Four quarter blocks full of vials form a disc of Ø154 mm, wider than the hotplate that heats them, and need a removable seat between the two. The plate is Ø135 mm with an edge rounded to 3.2 mm and a skirt 5 mm deep; it gives 500 W, reaches 340 °C, and may be hot when the seat is set on it cold, yet must centre it to about 1 mm. Round the blocks goes a hand-tightened ring with an internal M158 × 1 thread, which lies 1.5 to 4.5 mm below the blocks' seating face. Only weight closes the joints above and below, a magnet stirs from beneath, people lift the loaded seat (16 N) by its edge and wash it, and 5,000 are sold a year.

With only weight on the joints, both faces have to be flat, and heat has to reach vials that sit outside the plate. I turn the carrier from a slice of 6061 aluminium bar, which gives flat faces and a thread in the same machine, and anodise it. It also lets the stirring field through.

The body is Ø141 mm and 12 mm thick above the plate, with a Ø158 mm flange 5 mm thick at the top. About 16% of the blocks' area lies over the flange. Even at full power that is 81 W, or 81 / (0.0022 m² × 167) = 220 K/m, so the outer 6.5 mm runs less than 2 K cooler. In stainless it would be ten times that. The overhang also gives fingers a hold, but only on a cooled seat: after a run it can be near 340 °C and burns at a touch, so the instructions must say to let it cool below 50 °C before it is lifted. They must also ask for heat-proof gloves when a cold seat is set on a hot plate: the flange's underside comes down to 12 − 5 = 7 mm above the plate's face, which brings fingertips beside the hot rim.

The skirt is 3.5 mm deep, just past the plate's rounded edge. Its Ø137 mm bore leaves 1 mm all round, of which a hot plate takes 17e-6 × 320 × 67.5 = 0.37 mm. Chamfers of 0.5 mm start the ring's thread.

The part in build123d (millimetres):

```python
"""Carrier, upright: z = 0 is the plate's top face, and the blocks' seating face is at z = 12."""

from build123d import *

PLATE_D = 135
CARRIER_D, CARRIER_H, CARRIER_FLANGE, CARRIER_SKIRT, FLANGE_T = 141, 12, 158, 3.5, 5


def turned(*profile):
    """A piece of revolution from its (radius, z) corners."""
    with BuildPart() as piece:
        with BuildSketch(Plane.XZ):
            Polygon(*profile, align=None)
        revolve(axis=Axis.Z)
    return piece.part


CARRIER_RECESS = PLATE_D + 2
BREAK = 0.5

recess, body, flange = CARRIER_RECESS / 2, CARRIER_D / 2, CARRIER_FLANGE / 2

result = turned((0, 0), (recess, 0), (recess, BREAK - CARRIER_SKIRT), (recess + BREAK, -CARRIER_SKIRT), (body - BREAK, -CARRIER_SKIRT), (body, BREAK - CARRIER_SKIRT),
              (body, CARRIER_H - FLANGE_T), (flange - BREAK, CARRIER_H - FLANGE_T), (flange, CARRIER_H - FLANGE_T + BREAK), (flange, CARRIER_H - BREAK), (flange - BREAK, CARRIER_H), (0, CARRIER_H))
```
